On each driven wheel of an outdoor robot, a keyed hub slides on a 15 mm shaft and has to be held there by one M6 screw along the axis. Taking the hub's outer face as datum, that face is a flat ring from 15 to 45 mm across, with a keyway open at its end that reaches 9.8 mm from the axis; the shaft stops 1 mm below it and is tapped M6, 13 deep. The piece between screw head and hub must press on the hub alone and cover the shaft's end. Side forces on the tyre reach about 100 N. The wheel goes on last, so its 45 mm bore must pass over the piece. There is room 35 mm outward, and 80 are made a year.

The screw has to pull the hub inward without bottoming on the shaft. As the shaft stops 1 mm below the hub's face, a flat 5 mm disc would do that too, but it would leave the screw only 6 mm of free length. The cap is a cup that stands on the hub with its open side inward: its height makes that 20 mm, so the screw stretches more and keeps its pull better as the parts settle. It is turned from 6061 bar and anodised against mud and rain.

The rim is 40 mm outside and 32 inside, so the wheel's bore passes over it with 2.5 mm to spare all round. It rests on the flat ring, well outside the keyway, and covers the keyway and the shaft's end. The hollow is 14 mm deep and saves about 30 g of aluminium. It leaves a 5 mm floor under the screw head, with a 6.6 mm hole.

The cap is 19 mm high, so an M6 × 30 screw reaches 10 mm into the shaft's thread. Cap and screw head together stay within 23 mm of the hub, far inside the 35 allowed. A 3 mm chamfer takes the sharp corner off the outer edge.

CAD program (CadQuery, mm):

```python
"""Hub cap. It stands on the hub's outer face at z = 0, and its screw draws the hub inward along the shaft."""

import cadquery as cq

CAP_D, CAP_T, CAP_BORE, CAP_HOLLOW = 40, 19, 32, 14
CLEAR = {2.5: 2.7, 3: 3.2, 4: 4.5, 5: 5.5, 6: 6.6}

cap = (
    cq.Workplane("XY")
    .circle(CAP_D / 2)
    .extrude(CAP_T)
    .faces(">Z")
    .edges()
    .chamfer(3)
    .faces("<Z")
    .workplane()
    .hole(CAP_BORE, CAP_HOLLOW)
    .faces("<Z")
    .workplane()
    .hole(CLEAR[6])
)

result = cap
```
